- Clear glass container for one injectable dose of up to 5.3 mL, or up to 4.25 mL if it is autoclaved or frozen once sealed, as the liquid then needs room to swell. A rubber plug in its mouth takes up about 0.16 mL.
- Heights are measured down from the rim. Flange: 13 mm across and 3.6 mm high, with an underside that slopes 15 degrees down to the neck. Bore: 7 mm, for a plug 6.3 mm long. Neck: 10.5 mm at most.
- A metal cap's skirt is folded against that underside and hangs to 4.1 mm. The crimping rollers need 2.5 mm of straight neck below it.
- Stands in rack holes of 16.3 mm. Glass up to 48 mm high and 6 g.
- Must stand on a 10 degree slope with a 0.9 g closure centred at about rim height.
- Passes a 300 °C tunnel empty. Later sees 3 bar inside at 121 °C, or -20 °C.
- 20 million a year.

The heat asks for a glass with low expansion, so I use borosilicate 3.3. At this volume it is formed from 16 × 0.8 mm tube in the flame and annealed. The tube leaves 0.3 mm of play in the rack.

At 43.5 mm high the vial holds about 5.76 mL to the brim, or 5.6 mL with the plug in. The shoulder meets the neck 8 mm below the rim, which leaves about 3 mm of straight neck under the folded skirt.

At 3 bar the wall sees 0.3 × 7.2/0.8 = 2.7 MPa. The 0.9 mm base sees about 0.75 × 0.3 × (5.7/0.9)² = 9 MPa at its edge, so the heel is rounded at 1.5 mm inside and out. A pressure test has to confirm it.

The base is pushed up 0.3 mm, so the vial stands on a ring 13 mm across at its outer edge. With the centre of mass about 26 mm up, it tips at about 14 degrees.

The model, in build123d:

```python
"""Vial. It stands on z = 0 with z upward, so the rim that the brief measures down from is at z = VIAL_H."""

from math import radians, tan
from build123d import *

BODY_D, WALL, VIAL_H = 16, 0.8, 43.5
HEEL_R, SHOULDER_R, SHOULDER_SLOPE, NECK_R = 1.5, 2.5, 25, 1
BASE_T, PUSH_UP, PUSH_UP_R, STAND_D = 0.9, 0.3, 25, 12  # concave base
PIP_D, PIP_H, PIP_R = 4.5, 0.2, 3  # glass that gathers where the base closes
NECK_D, BORE_D, FINISH_H = 10.5, 7, 8  # ISO 8362-1 crimp 13 neck
FLANGE_D, FLANGE_H, FLANGE_SLOPE, FLANGE_R = 13, 3.6, 15, 0.5  # ISO 8362-1 crimp 13 neck


def rise(run, angle):
    return run * tan(radians(angle))


def section(corners):
    """A half section through corners (r, z) or, rounded, (r, z, radius)."""
    with BuildSketch() as sketch:
        Polygon(*[corner[:2] for corner in corners], align=None)
        for r, z, radius in (corner for corner in corners if len(corner) == 3):
            fillet(sketch.vertices().sort_by_distance((r, z, 0))[0], radius)
    return sketch.sketch


def vial_profiles():
    """The glass outside and inside, each from the middle of the base up to the mouth."""
    body, neck, bore, flange = BODY_D / 2, NECK_D / 2, BORE_D / 2, FLANGE_D / 2
    neck_z, flange_z = VIAL_H - FINISH_H, VIAL_H - FLANGE_H
    shoulder_z = neck_z - rise(body - neck, SHOULDER_SLOPE)
    inner_z = shoulder_z - rise(WALL, 45 - SHOULDER_SLOPE / 2)
    outside = [
        (0, PUSH_UP), (STAND_D / 4, PUSH_UP, PUSH_UP_R), (STAND_D / 2, 0, HEEL_R), (body, 0, HEEL_R),
        (body, shoulder_z, SHOULDER_R), (neck, neck_z, NECK_R),
        (neck, flange_z - rise(flange - neck, FLANGE_SLOPE), FLANGE_R),
        (flange, flange_z, FLANGE_R), (flange, VIAL_H, FLANGE_R)]
    floor_z = PUSH_UP + BASE_T
    inside = [
        (0, floor_z + PIP_H), (PIP_D / 4, floor_z + PIP_H, PIP_R), (PIP_D / 2, floor_z, PIP_R),
        (body - WALL, BASE_T, HEEL_R), (body - WALL, inner_z, SHOULDER_R - WALL),
        (bore, inner_z + rise(body - WALL - bore, SHOULDER_SLOPE), NECK_R + WALL), (bore, VIAL_H, FLANGE_R)]
    return outside, inside


outside, inside = vial_profiles()
with BuildPart() as vial:
    with BuildSketch(Plane.XZ):
        add(section(outside + inside[::-1]))
    revolve()

result = vial.part
```
